- Lid of a gearbox that drives a robot's lift. It also carries the lift motor, a camera and the lift's lower stops.
- Datum: the idler gear's axis; x runs rearward.
- Case below: gear rooms 104 mm across at the datum, 62 mm at (−75, 0) and (45, ±60), and 35 mm at (61.5, 0), with walls of 3 mm behind the last and about 5 mm or more elsewhere. M5 screws at (−53, ±34) and (75, ±35); 5 mm pins at (53, ±24).
- Motor on top at (61.5, 0): 26 mm pilot, 2 mm high, and four M3 threads on a 35 mm circle. Its 30 mm pinion starts 2.5 mm under the lid. The idler, 99 mm across, starts 1.5 mm under the lid.
- Three lift screws come down from above with 57 mm gears already on them. A 61 mm disc on each then fills the opening.
- The camera looks down the datum axis, 50 mm clear, from M4 pillars at (0, ±33). A cable pillar stands at (−67, 38).
- Stops, 14 mm in diameter with M4 threads, at (−17, ±47): 4 kN together.
- Yearly need: 120.

This is a flat plate with many holes, of which the motor's pilot and the two pin holes matter most: they set the pinion's mesh. I mill it from 5 mm 6061 and cut those three in one set-up. The remaining threads are tapped in a jig.

The outline is the same as the case's. Three 62 mm openings let the 57 mm gears through with 2.5 mm all round, so the lift can be lowered in and lifted out without opening the gearbox. The discs on the screws leave a gap of 0.5 mm.

The motor's screws are countersunk from below. A 3 mm cap head there would strike the pinion, whose teeth begin 2.5 mm under the plate. The stops' screws are sunk as well, because the idler runs beneath them.

The stops stand across the edge of the idler's room, so part of each one's 2 kN goes straight into the case wall.

The model, in build123d:

```python
"""Gear cover. The origin lies 17 mm in front of the idler's axis, and z = 0 is the underside."""

from collections import namedtuple
from math import acos, cos, radians, sin, tan
from build123d import *

Z = Vector(0, 0, 1)
LEAD_IN = 0.3  # the chamfer at the mouth of a reamed hole
POST_X = -58
SCREW_X = 62
LIFT_SCREWS = [(POST_X, 0), (SCREW_X, -60), (SCREW_X, 60)]
MODULE = 1.5
IDLER_Z = 64
GEAR_Z = 36
PINION_Z = 18
IDLER_X = POST_X + MODULE * (IDLER_Z + GEAR_Z) / 2
PINION_X = IDLER_X + MODULE * (IDLER_Z + PINION_Z) / 2
CASE_EYE = 52
GEAR_COVER_T = 5
GEAR_ROOM = 5
CASE_SCREWS, CASE_DOWELS = [(-36, -34), (-36, 34), (92, -35), (92, 35)], [(70, -24), (70, 24)]
GEARHEAD_PILOT, GEARHEAD_PCD = 26, 35  # 42 mm planetary head
LIFT_STOPS = [(0, -47), (0, 47)]
CAMERA_EARS = 33
FLOOR_CLIP = (-50, 38)
PITCH = {2: 0.4, 2.5: 0.45, 3: 0.5, 4: 0.7, 5: 0.8, 6: 1, 8: 1.25}
CLEAR = {2: 2.4, 2.5: 2.9, 3: 3.4, 4: 4.5, 5: 5.5, 6: 6.6, 8: 9}
COUNTERBORE = {3: 6, 4: 8, 5: 10}
SUNK = 2.24  # a countersunk head, in diameters (ISO 10642)
Hole = namedtuple("Hole", "kind d at along depth pitch runout", defaults=(3,))  # runout: the pitches by which a blind hole is deeper than its thread


def way(angle):
    return Vector(cos(radians(angle)), sin(radians(angle)))


def circle(count, diameter, start=0, centre=(0, 0)):
    return [tuple(Vector(centre) + way(start + 360 * k / count) * diameter / 2)[:2] for k in range(count)]


def facing(at, out):
    return Plane(at, z_dir=out).location


def holes(kind, d, spots, along, depth, z=None, pitch=None, **more):
    return [Hole(kind, d, Vector(spot) if z is None else Vector(*spot, z), along, depth, pitch or PITCH.get(d), **more) for spot in spots]


def drill_size(hole):
    return round(hole.d - hole.pitch, 2) if hole.kind in ("tapped", "blind") else CLEAR[hole.d] if hole.kind in ("clear", "sunk", "counterbored") else hole.d


def drill_depth(hole):
    """How far the drill's full diameter goes."""
    return hole.depth + {"blind": hole.runout * (hole.pitch or 0), "dowel": 1}.get(hole.kind, 0)


def spun(points):
    return Solid.revolve(Face(Wire.make_polygon([(r, 0, z) for r, z in points])), 360, Axis.Z)


def drill(rows):
    """Sinks a table of holes into the piece that is being built."""
    tools = []
    for hole in rows:
        r, deep = drill_size(hole) / 2, drill_depth(hole)
        mouth = {"sunk": [(SUNK * hole.d / 2, 0), (r, SUNK * hole.d / 2 - r)],
                 "counterbored": [(COUNTERBORE.get(hole.d, 0) / 2, 0), (COUNTERBORE.get(hole.d, 0) / 2, hole.d + 0.2), (r, hole.d + 0.2)],
                 "blind": [(hole.d / 2, 0), (hole.d / 2, hole.depth), (r, hole.depth)],
                 **dict.fromkeys(("reamed", "dowel"), [(r + LEAD_IN, 0), (r, LEAD_IN)])}.get(hole.kind, [(r, 0)])
        side = [(hole.d / 2, 0), (hole.d / 2, deep)] if hole.kind == "tapped" else [*mouth, (r, deep)]
        point = r / tan(radians(59)) if hole.kind in ("drilled", "dowel", "blind") else 0
        tools.append(facing(hole.at, hole.along) * spun([(0, 0), *side, (0, deep + point)]))
    add(tools, mode=Mode.SUBTRACT)


def rounded(points, radius=0):
    """A face through corners (u, v) or (u, v, radius), each rounded."""
    ring, edges = [Vector(p[:2]) for p in points], []
    for a, b, c, p in zip(ring[-1:] + ring, ring, ring[1:] + ring[:1], points):
        u, v, r = (a - b).normalized(), (c - b).normalized(), p[2] if len(p) > 2 else radius
        half = acos(u.dot(v)) / 2
        edges.append((b + u * r / tan(half), b + (u + v).normalized() * (r / sin(half) - r), b + v * r / tan(half)) if r else (b,))
    wire = [Edge.make_three_point_arc(*e) for e in edges if len(e) > 1] + [Edge.make_line(e[-1], f[0]) for e, f in zip(edges, edges[1:] + edges[:1])]
    face = Face(Wire(wire))
    return face if face.normal_at().Z > 0 else -face


def fore_and_aft(points):
    """Corners (u, v, ...) of one half, and their mirror images across v = 0."""
    return [*points, *[(p[0], -p[1], *p[2:]) for p in points[::-1]]]


def disc(centre, diameter):
    return Face(Wire.make_circle(diameter / 2, Plane((*centre, 0))))


def tip_d(teeth):
    return MODULE * (teeth + 2)


SCREW_EYE = tip_d(GEAR_Z) + GEAR_ROOM  # each screw comes down through the cover with its gear on


def gearbox_outline():
    return rounded(fore_and_aft([(SCREW_X + 37, 97, 34), (SCREW_X - 24, 97, 24), (23, 59, 8), (0, 59, 40), (POST_X - 37, 29, 25)]))


GEARHEAD_SPOTS = circle(4, GEARHEAD_PCD, 45, (PINION_X, 0))
CAMERA_SPOTS = circle(2, 2 * CAMERA_EARS, 90, (IDLER_X, 0))
GEAR_COVER_HOLES = (holes("clear", 5, CASE_SCREWS, Z, GEAR_COVER_T, z=0) + holes("reamed", 5, CASE_DOWELS, Z, GEAR_COVER_T, z=0) + holes("sunk", 3, GEARHEAD_SPOTS, Z, GEAR_COVER_T, z=0)
                    + holes("tapped", 4, [*CAMERA_SPOTS, FLOOR_CLIP], Z, GEAR_COVER_T, z=0) + holes("sunk", 4, LIFT_STOPS, Z, GEAR_COVER_T, z=0))
outline = gearbox_outline()
thickness = GEAR_COVER_T
rows = GEAR_COVER_HOLES
openings = [disc((IDLER_X, 0), CASE_EYE), disc((PINION_X, 0), GEARHEAD_PILOT), *[disc(at, SCREW_EYE) for at in LIFT_SCREWS]]

with BuildPart() as part:
    with BuildSketch():
        add(outline)
        if openings:
            add(list(openings), mode=Mode.SUBTRACT)
    extrude(amount=thickness)
    if rows:
        drill(rows)

result = part.part
```
